- Outer lid of the left ankle drive on a child's exoskeleton; it also guides the brake's pin.
- Datum: ankle axis, Z outward from the box's inner face.
- Box: rim at Z 49, 66 mm wide, round top, floor 54 mm below the axis; four M3 screws. Inside the rim is a round room of 26 mm radius.
- Rotor shaft's outer bearing: 13 × 5 mm, from Z 45.3, with a 0.5 mm spring washer behind it.
- Brake: a lugged crown of 12.4 mm radius, open inside to 9 mm radius, turns up to Z 48.6. A 2.5 mm pin at Z 47.7, on a line 47° below the axis's rear side, enters it by 1.6 mm and takes about 29 N sideways. Its solenoid, 13 × 8 × 6 mm, begins 23.9 mm from the axis.
- An M4 set screw must lock the pin from outside. A steel ring, 7.5 × 0.2 mm, is let in round it.
- Motor: the rotor, of 16.9 mm radius, turns up to Z 44.2. The windings lie between 18.8 and 23.4 mm radius and reach Z 46.2; a Hall board on them, at the lower front, reaches Z 47.4.
- Motor leads and the supply's cores, up to 1.5 mm thick, lie round the crown and must never touch it.
- The box must breathe through an 11 mm membrane. Wiped clean.

This lid is mostly its inner side. I mill it from 6061 plate from both faces: a 3 mm cover with a ring standing 4.2 mm into the box.

The ring's inner radius is 12.8 mm, 0.4 mm clear of the crown, and it fences the leads off. Outside it a channel 1.2 mm deep gives the supply cores their way round. Two arcs fit the box's round room and centre the lid, because its boss carries the shaft's bearing in a 13 mm seat. Both run on to 24° below the axis, because the lid must not drop either: if they ended at 10°, their 0.03 mm of play would let the lid, and the shaft's end with it, sit 0.03 / sin 10° = 0.17 mm low. At 24° it is 0.03 / sin 24° = 0.07 mm. They can't go much further, for at 25° the round wall ends and the room opens downward.

On the pin's line the ring thickens into a guide with a 5.1 mm long reamed hole. This hole takes a third clamping: it is drilled and reamed from the lid's edge, with tools that reach 36 mm. The pin's side load so goes into the lid, and not into the solenoid, which sits in a shallow pocket behind. The M4 locking thread stands directly over this guide, 15.6 mm from the axis, so it clamps the pin where it is supported.

A recess 0.6 mm deep takes the membrane flush, over a 2.5 mm hole. Four countersunk screws leave the outside easy to wipe.

The part in CadQuery (millimetres):

```python
"""Ankle lid left."""

import math
import cadquery as cq

WAVE_GAP = 0.5
BOX_R = 33
BOX_FLOOR = -54
BOX_THICK = 52
LID = 3
WIRE_ROOM_R = 26
LID_BEARING_Z = 45.3
GUARD_R = (12.8, 17.3)
GUARD_Z = 44.8
LEAD_WAY = (45, 240, 1.2)
PILOT = 2.2
LID_SCREWS = [(-28, -6), (-27.5, -47), (27.5, -47), (24.6, 14.2)]
LOCK_R, LOCK_ANGLE = 15.6, -47  # nearer the axis, over the brake's pin
LOCK_RING = (4.2, 7.5, 0.2)
SOLENOID = (13, 8, 6)
SOLENOID_R = 23.9
PIN_D = 2.5
PIN_Z = 47.7
PIN_GUIDE = (17.9, 7)
VENT = (-6, 11)
CLEARANCE = {2.5: 2.9, 3: 3.4, 4: 4.5, 5: 5.5, 6: 6.6, 8: 9}
COUNTERSINK = 2.24  # head of ISO 10642, in thread diameters


def polar(r, angle):
    return r * math.cos(math.radians(angle)), r * math.sin(math.radians(angle))


def lathe(profile, place=(0, 0)):
    """A solid turned about a vertical axis, from (radius, z) corners."""
    return cq.Workplane("XZ", origin=(*place, 0)).polyline(profile).close().revolve(360, (0, 0, 0), (0, 1, 0))


def sector(r0, r1, first, last, z0, z1):
    middle = (first + last) / 2
    return (
        cq.Workplane("XY", origin=(0, 0, z0))
        .moveTo(*polar(r1, first))
        .threePointArc(polar(r1, middle), polar(r1, last))
        .lineTo(*polar(r0, last))
        .threePointArc(polar(r0, middle), polar(r0, first))
        .close()
        .extrude(z1 - z0)
    )


LID_Z = BOX_THICK - LID
LOCK_SCREW = polar(LOCK_R, LOCK_ANGLE)


def on_pin(first, last, width, corner, z0, z1):
    """A block along the brake's pin, between two distances from the axis."""
    return (
        cq.Workplane("XY")
        .box(last - first, width, z1 - z0, centered=(False, True, False))
        .edges("|Z")
        .fillet(corner)
        .translate((first, 0, z0))
        .rotate((0, 0, 0), (0, 0, 1), LOCK_ANGLE)
    )


def make_ankle_lid_left():
    mouth, seat, (start, arc, depth), (length, width, thick) = LID_BEARING_Z + 0.4, LID_BEARING_Z + 5 + WAVE_GAP, LEAD_WAY, SOLENOID
    inner, outer, guide = GUARD_R[1], WIRE_ROOM_R - PILOT, PIN_GUIDE[0] - GUARD_R[0]
    end = start + arc

    # it keeps the leads off the rotor, and guides the brake's pin
    guard_top = LID_Z + depth
    guard = (
        cq.Workplane("XY", origin=(0, 0, GUARD_Z))
        .circle(GUARD_R[1])
        .extrude(guard_top - GUARD_Z)
        .union(on_pin(0, PIN_GUIDE[0], PIN_GUIDE[1], 1, GUARD_Z, guard_top))
        .cut(cq.Workplane("XY", origin=(0, 0, GUARD_Z - 1)).circle(GUARD_R[0]).extrude(guard_top - GUARD_Z + 2))
    )

    way = (
        cq.Workplane("XY", origin=(0, 0, LID_Z))
        .moveTo(*polar(outer, start))
        .threePointArc(polar(outer, (start + end) / 2), polar(outer, end))
        .tangentArcPoint(polar(inner, end), relative=False)
        .threePointArc(polar(inner, (start + end) / 2), polar(inner, start))
        .tangentArcPoint(polar(outer, start), relative=False)
        .close()
        .extrude(depth)
    )
    way_out = (
        cq.Workplane("XY", origin=(0, 0, LID_Z))
        .polyline([(-20, -31), (8.5, -31), (8.5, -20), (0, -20), (-20, -8)])
        .close()
        .extrude(depth)
        .edges("|Z")
        .edges("<Y")
        .fillet(4)
    )

    lid = (
        cq.Workplane("XY", origin=(0, 0, LID_Z))
        .moveTo(BOX_R, 0)
        .threePointArc((0, BOX_R), (-BOX_R, 0))
        .lineTo(-BOX_R, BOX_FLOOR)
        .lineTo(BOX_R, BOX_FLOOR)
        .close()
        .extrude(LID)
        .edges("|Z")
        .edges("<Y")
        .fillet(1.5)
        .faces(">Z")
        .edges()
        .chamfer(1)
        .cut(way.union(way_out))
    )
    for ends in ((80, 204), (-24, 25)):  # pilot; it reaches below the axis as far as the room is round, so that the lid can't sit low
        lid = lid.union(sector(outer, WIRE_ROOM_R - 0.03, *ends, LID_Z - 1.5, LID_Z))
    lid = lid.union(guard)

    # for the outer bearing
    lid = lid.union(cq.Workplane("XY", origin=(0, 0, mouth)).circle(8).extrude(LID_Z - mouth))
    lid = lid.cut(lathe([(0, mouth), (6.8, mouth), (6.5, mouth + 0.3), (6.5, seat), (0, seat)]))

    # the solenoid slides along it to its front wall
    lid = lid.cut(on_pin(SOLENOID_R, SOLENOID_R + length + guide + 0.1, width + 0.1, 1.5, LID_Z, PIN_Z + thick / 2))

    # the mouth of the pin's guide
    pin_place = cq.Plane(origin=(*polar(PIN_GUIDE[0], LOCK_ANGLE), PIN_Z), xDir=(0, 0, 1), normal=(*polar(1, LOCK_ANGLE), 0))
    lid = lid.cut(cq.Workplane(pin_place).circle(PIN_D / 2).extrude(-(guide + 0.5)))

    lid = (
        lid.faces(">Z")
        .workplane(origin=(0, 0, BOX_THICK))
        .pushPoints(LID_SCREWS)
        .cskHole(CLEARANCE[3], COUNTERSINK * 3, 90)
        .pushPoints([LOCK_SCREW])
        .hole(LOCK_RING[1] + 0.1, LOCK_RING[2])
        .pushPoints([VENT])
        .hole(11.2, 0.6)
        .pushPoints([(VENT[0] + 1, VENT[1] - 2)])
        .hole(2.5, LID)
    )

    # M4, down to the pin, whose cradle it leaves
    return lid.cut(
        lathe(
            [(0, BOX_THICK), (2, BOX_THICK), (2, LID_Z - 0.1), (1.65, LID_Z - 0.1), (1.65, PIN_Z - 0.2), (0, PIN_Z - 0.8)],
            LOCK_SCREW,
        )
    )


result = make_ankle_lid_left()
```
